The load-bearing member between a robot's shoulder and elbow. Lengths are from its shoulder end.

- It fits between two flange shoulders 275 apart. Each flange has a spigot Ø67.9, 25 long, that goes inside and is bonded.
- Six M4 radial screws back up each bond, 13 from the end, the first 30° round from the pin.
- A Ø4 pin stands out of each spigot, 5 from the end, both on the same side. They set the two joint axes parallel.
- Plastic covers: M3 screws at 101 and 221, on two opposite sides, 90° from the pins. The covers' walls leave Ø79 inside; their ribs and screw bosses sit on Ø75.
- Wires run through the middle.
- Bending 107 N m at the shoulder, 55 N m at the elbow; the ends may tilt 0.001 rad to each other. Peak 204 N m.
- 1,000 a year.

Stiffness decides here, not strength. A Ø75 × 4 tube in 6061-T6 has a second moment of 564,000 mm⁴. With 81 N m on average, its ends tilt 81,000 × 275 / (69,000 × 564,000) = 0.0006 rad. A 2 mm wall would give 0.0011 rad and miss the limit. Even at 204 N m the bored ends see only about 17 MPa across the screw holes.

It is sawn from round tube, then faced and bored at both ends. The bores are Ø68 and 25 deep, leaving 3.5 mm of wall and 0.05 mm all round for the epoxy. If 204 N m twisted the joint, the glue would see 1.1 MPa.

The pins enter open slots 4.02 mm wide. Both slots are milled in one set-up, so the flanges line up without a jig. The M3 threads for the covers use the full 4 mm wall.

The model, in build123d:

```python
"""Upper arm tube.

Its shoulder end is at z = 9: z = 0 is the face of the 9 mm shoulder flange that lies on the shoulder's housing.
"""

from math import radians, tan
from typing import NamedTuple
from build123d import *

class Sizes:
    """A named set of sizes."""

    def __init__(self, **sizes):
        vars(self).update(sizes)


UPPER_ARM_LENGTH = 418
LEAD_IN = 0.4
PITCH = {2: 0.4, 2.5: 0.45, 3: 0.5, 4: 0.7, 5: 0.8, 6: 1, 8: 1.25, 10: 0.75, 16: 1, 17: 1}  # from M10 up they are fine panel threads
MAIN = Sizes(name="Main", journal=35, bearing_d=44, bearing_w=5, bearing="6707", seal_d=42, collar=2.5,
             hub_d=48, skirt=1.2, retainer_d=59.6, retainer_pcd=55, lock_groove=34.1, lock_t=0.64, lock_wall=2.4,
             tube=20, tube_bore=16, inner_d=27, inner_bearing="6704", rotor_bore=21.5, cam_bore=24, cam_pcd=29, cam_screw=3,
             star_d=52, arms=6, wave_h=1.1, pin_r=28.5, clip_t=1.5, clip_groove=32.3, clip_lug=5.4, ring_d=44, output_ring_d=34, preload=30, preload_free=1.7,
             stand_r=31, deck_dowel=(16, 4), screw=3, hexagon=5, board_r=38, sockets=((23.5, 0), (23.5, 10.5), (25, -10.5)),
             slot_w=34, rack_h=19, lead_hole=9, bundle=4.6, phases="U V W U V W")
LARGE = Sizes(name="Large", d=122, stub_z=64, blend=8, gap=9, seam_z=97, bezel_z=130, top_z=141, bezel_d=112, face_d=93,
              # inside of J1 and J2
              kit=MAIN, wall=4, rim_d=109, flange_d=102, throat=82, rim_screw=4, count=12, dowel=5, dowel_r=46.5,
              roller_bore=68, roller_d=110, roller_w=15, roller_pitch=88, inner_pcd=76, outer_pcd=101, screw=4,
              gear=25, spline_d=85, spline_w=10, spline_pilot=67, spline_pcd=75, spline_count=12, spline_dowel=20, cup_length=24,
              boss_d=42, boss_t=3, boss_pcd=31, boss_screw=5, boss_count=8, boss_pin=4, wave_d=45, wave_t=0.6, wave_free=1.5, wave_force=520, drive="Main",
              stack=18, winding=5.5, stator_bore=63, stator_rim=2.2, magnet_bore=51, plate_d=110, carrier_wall=3,
              post_r=50.4, post=19, motor_torque=1.85, motor_rpm=2500, motor_amps=9, rated=140, peak=204, speed=150)
MEDIUM = Sizes(name="Medium", d=98, stub_z=57, blend=9, gap=9, seam_z=84, bezel_z=109, top_z=118, bezel_d=93, face_d=74,
               # inside of J3
               kit=MAIN, wall=3.5, rim_d=88, flange_d=82, throat=64, rim_screw=4, count=12, dowel=4, dowel_r=37,
               roller_bore=54, roller_d=90, roller_w=12, roller_pitch=71, inner_pcd=61, outer_pcd=82.5, screw=3,
               gear=20, spline_d=70, spline_w=7.5, spline_pilot=54, spline_pcd=62, spline_count=12, spline_dowel=16, cup_length=21.5,
               boss_d=36, boss_t=3, boss_pcd=28.5, boss_screw=4, boss_count=8, boss_pin=3, wave_d=45, wave_t=0.45, wave_free=1.6, wave_force=275, drive="Elbow",
               stack=13, winding=5, stator_bore=51, stator_rim=2, magnet_bore=40, plate_d=89, carrier_wall=2.5,
               post_r=40.8, post=11, motor_torque=0.95, motor_rpm=3200, motor_amps=5.9, rated=64, peak=107, speed=190)
ARM_FLANGE_T = 9
TUBE_WALL = 4
SOCKET_WALL = 3.5
ARM_SPIGOT = 25
ARM_SCREW_Z = 22
CLOCK_PIN = 4
CLOCK_Z = 14
SHOULDER_END = Sizes(name="Shoulder flange", d=122, tube=75, throat=82, pcd=104, count=12, screw=5, length=16, dowel=5)
ELBOW_END = Sizes(name="Elbow flange", d=98, tube=75, throat=68, pcd=84, count=12, screw=4, length=16, dowel=4)
SHOULDER = Sizes(name="Shoulder housing", module=LARGE, stub_d=120, stub=66, end=SHOULDER_END)
ELBOW = Sizes(name="Elbow housing", module=MEDIUM, stub_d=97, stub=59, end=ELBOW_END)
UPPER_ARM = Sizes(name="Upper arm", length=UPPER_ARM_LENGTH - SHOULDER.stub - ELBOW.stub, ends=(SHOULDER_END, ELBOW_END),
                  rows=((30, 119), (80, 101), (125, 87), (165, 84), (215, 89), (255, 95)), screws=(110, 230), ribs=(70, 170, 255))
FLIP = Rot(180, 0, 0)


def broken(points):
    """The corners of an outline; a third number breaks that corner by so much."""
    corners = []
    for before, point, after in zip(points[-1:] + points[:-1], points, points[1:] + points[:1]):
        here = Vector(point[:2])
        ends = [here + (Vector(other[:2]) - here).normalized() * point[2] for other in (before, after)] if len(point) > 2 else [here]
        corners += [(end.X, end.Y) for end in ends]
    return corners


def outline(points, plane=Plane.XZ):
    """A face through points; on XZ they are the (radius, z) of a turned section."""
    return plane * Face(Wire.make_polygon(broken(list(points))))


def circle_of(radius, count, z, start=0, down=False):
    """Places round the axis, looking up or down it."""
    return [Rot(0, 0, start + 360 * k / count) * Pos(radius, 0, z) * (FLIP if down else Rot()) for k in range(count)]


def radial(radius, count, z, start=0):
    """Places round the axis, looking outward."""
    return [place * Rot(0, 90, 0) for place in circle_of(radius, count, z, start)]


class Holes(NamedTuple):
    """Like holes. Each place lies in a mouth and looks out of it."""

    at: list
    d: float
    depth: float
    kind: str = "drilled"  # or tapped, reamed, bottomed (reamed down to the drill's point), flat
    blind: bool = False
    seat: float = 0  # across the counterbore, or the countersink if there is no sink
    sink: float = 0

    @property
    def drill(self):
        return {"tapped": self.d - PITCH.get(self.d, 0), "reamed": round(self.d - 0.2, 1), "bottomed": round(self.d - 0.2, 1)}.get(self.kind, self.d)

    @property
    def drilled(self):
        return self.depth + {"tapped": 2 * PITCH.get(self.d, 0), "reamed": 0.7}.get(self.kind, 0)

    @property
    def seats(self):
        return [place * Pos(0, 0, -self.sink) for place in self.at]


def drill(*sets):
    """Cuts sets of holes from the piece that is being built."""
    for h in sets:
        r, core = h.d / 2, h.drill / 2
        if h.sink:
            mouth = [(h.seat / 2, 0.2), (h.seat / 2, -h.sink), (r, -h.sink)]
        elif h.seat:
            mouth = [(h.seat / 2 + 0.2, 0.2), (r, r - h.seat / 2)]
        else:
            mouth = [(r, 0.2)]
        if not h.blind:
            floor = [(r, -h.depth - 0.2), (0, -h.depth - 0.2)]
        elif h.kind == "flat":
            floor = [(r, -h.depth), (0, -h.depth)]
        else:
            floor = [*dict.fromkeys([(r, -h.depth), (core, -h.depth), (core, -h.drilled)]), (0, -h.drilled - core * tan(radians(20)))]
        with Locations(*h.at):
            add(Solid.revolve(outline([(0, 0.2), *mouth, *floor]), 360, Axis.Z), mode=Mode.SUBTRACT)


def socket_bore(e):
    return e.tube - 2 * SOCKET_WALL


def spigot_circle(e, d):
    """Radial screws, between the flange's own, back the bond up."""
    return radial(d / 2, e.count // 2, ARM_SCREW_Z, 360 / e.count)


def arm_ends(a):
    return Location(), Pos(0, 0, a.length) * FLIP


def arm_tube_section(a):
    """Both ends are faced and bored."""
    r, socket, low, high = a.ends[0].tube / 2, socket_bore(a.ends[0]) / 2, ARM_FLANGE_T, a.length - ARM_FLANGE_T
    return [(socket, low, LEAD_IN), (r, low), (r, high), (socket, high, LEAD_IN), (socket, high - ARM_SPIGOT), (r - TUBE_WALL, high - ARM_SPIGOT - 1),
            (r - TUBE_WALL, low + ARM_SPIGOT + 1), (socket, low + ARM_SPIGOT)]


def arm_tube_holes(a):
    d = a.ends[0].tube
    return [Holes([place for z in a.screws for place in radial(d / 2, 2, z, 90)], 3, TUBE_WALL + 0.3, "tapped"),
            Holes([end * place for end, e in zip(arm_ends(a), a.ends) for place in spigot_circle(e, d)], 4.3, TUBE_WALL)]


a = UPPER_ARM

with BuildPart() as tube:
    revolve(outline(arm_tube_section(a)), Axis.Z)
    with BuildSketch(Plane.YZ):  # the clocking pins' slots, milled in one set-up
        with Locations((0, ARM_FLANGE_T), (0, a.length - ARM_FLANGE_T)):
            SlotCenterToCenter(2 * (CLOCK_Z + 0.5 - ARM_FLANGE_T), CLOCK_PIN + 0.02, rotation=90)
    extrude(amount=a.ends[0].tube, mode=Mode.SUBTRACT)
    drill(*arm_tube_holes(a))

result = tube.part
```
